Closes a sealed 12 V capacitor bank in a car boot. Datum: centre of the seam, z up.

- Case: rim 199 x 134 mm, corners R3, with a tongue 8 mm high and 1 mm thick, its outer face 1.4 mm inside the outline; epoxied.
- Two brass terminals at x = 46.3, y = ±78.8 (plus at +y), tops at z = 28.5: head 20 mm across down to z = 23, neck 16 to z = 20, hexagon 17 across flats to z = 6, shank 14 to z = -3.5. An inner lug bolts on below.
- Each terminal sees 6 Nm and 200 N upwards; cables arrive from outside.
- Cell pack: topped by a spacer 124 x 104 mm (104 along y), to be held endways; back at z = 23.7, with four 10.7 mm bores at x = ±20.6, y = ±44 for bonding. It must not stop the lid seating. Two 8 mm foam pads on it need 20 to 40% squeeze.
- Carries a 12 mm stick-on membrane and a 22 mm umbrella valve, 2.5 mm high, stem 4 mm, for a 2.5 mm panel. Neither may stand in water or touch the clamp bar on top.
- UL 94 V-0; 3,000 a year.

Water must not get past the terminals, so the lid is injection moulded in flame-retardant ABS directly round them. A 27 mm boss leaves at least 3.7 mm of plastic outside the hexagon's corners and 2 mm below it. In a pull, the hexagon's upper shoulder bears on about 49 mm²: 200 N gives 4 MPa.

Each terminal sits in a 38 mm square recess, 8.5 mm deep and open on two sides for the cable.

The inside of the top lies at z = 29.5, which squeezes the pads to 5.8 mm, or 27.5%. Four hollow pegs enter the pack's bores. Their shoulders stop 1.6 mm short of it, so the lid seats on the case first.

The groove is 2 mm wide and 9.5 mm deep, leaving 1.5 mm for epoxy above the tongue.

Membrane and valve share a bay 3 mm deep. That hides the 2.5 mm umbrella below the top, and the bay runs out over the lid's end to drain. Six 4 mm ports open under the umbrella.

The model, in CadQuery:

```python
"""Lid."""

import math

import cadquery as cq

DRAFT = 0.5
SIDES = (1, -1)  # along y: plus, then minus
WIDTH, HEIGHT, SEAM_Z = 134, 170.5, 138
LENGTH = 199  # battery group U1R
CORNER_R = 3
INSIDE_R = 1.2
LIP = 1
RIB_T = 1.8
RIB_H = 15
ROOT_R = 0.5
PACK_PLAY = 0.5
PEG_D, PEG_TIP_D, PEG_H, PEG_CHAMFER, SHOULDER_L, SHOULDER_H = 10.5, 10.2, 12, 0.8, 18, 4.2
LID_H = HEIGHT - SEAM_Z
SKIRT_H, STEP, TIER_R, EDGE_R = 12, 1.75, 1, 0.7
TIER_W, TIER_L = WIDTH - 2 * STEP, LENGTH - 2 * STEP
RECESS, RECESS_DEPTH = 38, 8.5  # square
RECESS_R = 10  # spreads a cable's pull
SEAT_D, SEAT_H = 30.5, 1.5
LID_TOP, LID_WALL, GROOVE_W, GROOVE_DEPTH = 3, 2.5, 2, 9.5
BOSS_D, BOSS_FLOOR = 27, 2
SIGN_L, SIGN_W, SIGN_DEPTH, SIGN_Y = 10, 2, 0.4, 52
BAY_W, BAY_L, BAY_R, BAY_DEPTH, BAY_X = 46, 32, 6, 3, -28  # holds the vents and drains over the end
VENT_D = 3
VENT_AT = (-42, 80)
STEM_D = 4
VALVE_AT = (-20, 80)
PORT_D, PORT_CIRCLE, PORTS = 4, 14, 6
BAY_Z = LID_H - BAY_DEPTH
TERMINAL_D, TERMINAL_PROUD, TERMINAL_R, TERMINAL_INSET = 20, 3, 0.6, 20.7
TERMINAL_L, HEAD_L, NECK_D, NECK_L, SHANK_D, SHANK_R = 32, 5.5, 16, 3, 14, 0.4
HEX_AF, HEX_L, HEX_R = 17, 14, 1
HEX_END = HEAD_L + NECK_L + HEX_L
BREAK = 0.3
TERMINAL_X = WIDTH / 2 - TERMINAL_INSET
TERMINAL_XY = [(TERMINAL_X, s * (LENGTH / 2 - TERMINAL_INSET)) for s in SIDES]
TERMINAL_Z = LID_H - RECESS_DEPTH + SEAT_H + TERMINAL_PROUD
CELL_PITCH = 41.2
STANDOFF_Y = 44
STANDOFF_XY = [(a * CELL_PITCH / 2, b * STANDOFF_Y) for a in SIDES for b in SIDES]
SPACER_L = 104
RIB_PITCH = SPACER_L + 2 * PACK_PLAY + RIB_T


def rounded_block(width, length, radius, height, origin=(0, 0, 0)):
    """A drafted block with rounded corners; a negative height goes down."""
    outline = cq.Sketch().rect(width, length).vertices().fillet(radius)
    return cq.Workplane("XY", origin=origin).placeSketch(outline).extrude(height, taper=DRAFT)


def peg():
    """A hollow peg that is bonded into a bore of the pack's spacer; a cross of ribs is its shoulder."""
    part = (
        cq.Workplane("XZ")
        .polyline([(0, 0), (PEG_D / 2, 0), (PEG_TIP_D / 2, PEG_H), (0, PEG_H)])
        .close()
        .revolve()
        .edges(">Z")
        .chamfer(PEG_CHAMFER)
    )
    for size in ((SHOULDER_L, RIB_T), (RIB_T, SHOULDER_L)):
        part = part.union(cq.Workplane("XY").rect(*size).extrude(SHOULDER_H, taper=DRAFT))
    bore = cq.Workplane("XY", origin=(0, 0, PEG_H)).circle(PEG_D / 2 - RIB_T).extrude(-PEG_H, taper=DRAFT)
    return part.cut(bore)


def recesses(grow=0):
    """The room that the two corner recesses and the vents' bay take from the lid."""
    room = rounded_block(
        BAY_W + 2 * grow,
        2 * (BAY_L + grow),
        BAY_R + grow,
        -BAY_DEPTH - grow,
        origin=(BAY_X, TIER_L / 2, LID_H),
    )
    for s in SIDES:
        room = room.union(
            rounded_block(
                2 * (RECESS + grow),
                2 * (RECESS + grow),
                RECESS_R + grow,
                -RECESS_DEPTH - grow,
                origin=(TIER_W / 2, s * TIER_L / 2, LID_H),
            )
        )
    return room


def vents():
    """Holes in the bay's floor: one under the membrane, one for the valve's stem and the ports under its umbrella."""
    vent = cq.Workplane("XY", origin=(*VENT_AT, BAY_Z)).circle(VENT_D / 2).extrude(-LID_WALL)
    valve = (
        cq.Workplane("XY", origin=(*VALVE_AT, BAY_Z))
        .circle(STEM_D / 2)
        .polarArray(PORT_CIRCLE / 2, 0, 360, PORTS)
        .circle(PORT_D / 2)
        .extrude(-LID_WALL)
    )
    return vent.union(valve)


def make_terminal():
    head = cq.Workplane("XY").circle(TERMINAL_D / 2).extrude(-HEAD_L).edges(">Z").fillet(TERMINAL_R)
    neck = cq.Workplane("XY").circle(NECK_D / 2).extrude(-HEAD_L - NECK_L)  # the neck takes the pull
    key = (  # the hexagon takes the torque
        cq.Workplane("XY", origin=(0, 0, -HEX_END))
        .polygon(6, HEX_AF / math.cos(math.radians(30)))
        .extrude(HEX_L)
        .edges("|Z")
        .fillet(HEX_R)
    )
    shank = cq.Workplane("XY").circle(SHANK_D / 2).extrude(-TERMINAL_L)
    return (
        head.union(neck)
        .union(key)
        .union(shank)
        .edges(cq.selectors.NearestToPointSelector((0, 0, -HEX_END)))
        .fillet(SHANK_R)
        .edges("<Z")
        .chamfer(BREAK)
    )


pockets = True

recess_z = LID_H - RECESS_DEPTH
deck_z = recess_z - LID_WALL

hollow = rounded_block(TIER_W - 2 * LID_WALL, TIER_L - 2 * LID_WALL, INSIDE_R, LID_H - LID_TOP)
hollow = hollow.cut(recesses(LID_WALL))
bosses = (  # bosses round the terminals
    cq.Workplane("XY", origin=(0, 0, deck_z))
    .pushPoints(TERMINAL_XY)
    .circle(BOSS_D / 2)
    .extrude(TERMINAL_Z - HEX_END - BOSS_FLOOR - deck_z, taper=DRAFT)
)
hollow = (
    hollow.cut(bosses)
    .edges()
    .filter(lambda e: abs(e.Center().z - deck_z) < 0.1 and e.Length() > 2 * BOSS_D)  # the bosses' full circles
    .fillet(2 * ROOT_R)
)
ribs = (  # ribs beside the pack's spacer
    cq.Workplane("XY", origin=(0, 0, LID_H - LID_TOP))
    .rarray(1, RIB_PITCH, 1, 2)
    .rect(WIDTH, RIB_T)
    .extrude(-RIB_H, taper=DRAFT)
)
hollow = hollow.cut(ribs).edges(">Z").fillet(ROOT_R)


def is_rim(edge):
    """True for the edges of the lid's top and those where the recesses and the bay break through its sides."""
    c = edge.Center()
    at_side = c.x > TIER_W / 2 - STEP or abs(c.y) > TIER_L / 2 - STEP
    return c.z > LID_H - 0.1 or (c.z > recess_z - 0.1 and at_side)


lid = rounded_block(WIDTH, LENGTH, CORNER_R, SKIRT_H).edges(">Z").fillet(EDGE_R)  # draft on skirt and tier
lid = lid.union(rounded_block(TIER_W, TIER_L, TIER_R, LID_H - SKIRT_H, origin=(0, 0, SKIRT_H)))
lid = lid.cut(recesses()).edges().filter(is_rim).fillet(EDGE_R)
lid = lid.cut(hollow)

standoff = peg().rotate((0, 0, 0), (1, 0, 0), 180)
for x, y in STANDOFF_XY:
    lid = lid.union(standoff.translate((x, y, LID_H - LID_TOP)))

# groove for the tongue and its epoxy
groove = rounded_block(WIDTH - 2 * LIP, LENGTH - 2 * LIP, CORNER_R - LIP, GROOVE_DEPTH)
core_inset = LIP + GROOVE_W - GROOVE_DEPTH * math.tan(math.radians(DRAFT))  # at the groove's bottom
core = (
    cq.Workplane("XY", origin=(0, 0, GROOVE_DEPTH))
    .rect(WIDTH - 2 * core_inset, LENGTH - 2 * core_inset)
    .extrude(-GROOVE_DEPTH, taper=DRAFT)
)
lid = lid.cut(groove.cut(core))

seats = cq.Workplane("XY", origin=(0, 0, recess_z)).pushPoints(TERMINAL_XY).circle(SEAT_D / 2).extrude(SEAT_H)
lid = lid.union(seats)
if pockets:
    terminal = make_terminal()
    for x, y in TERMINAL_XY:
        lid = lid.cut(terminal.translate((x, y, TERMINAL_Z)))
lid = lid.cut(vents())

# polarity signs
bars = (
    cq.Workplane("XY", origin=(0, 0, LID_H))
    .pushPoints([(TERMINAL_X, s * SIGN_Y) for s in SIDES])
    .rect(SIGN_L, SIGN_W)
    .extrude(-SIGN_DEPTH)
)
upright = cq.Workplane("XY", origin=(TERMINAL_X, SIGN_Y, LID_H)).rect(SIGN_W, SIGN_L).extrude(-SIGN_DEPTH)
lid = lid.cut(bars.union(upright))

result = lid
```
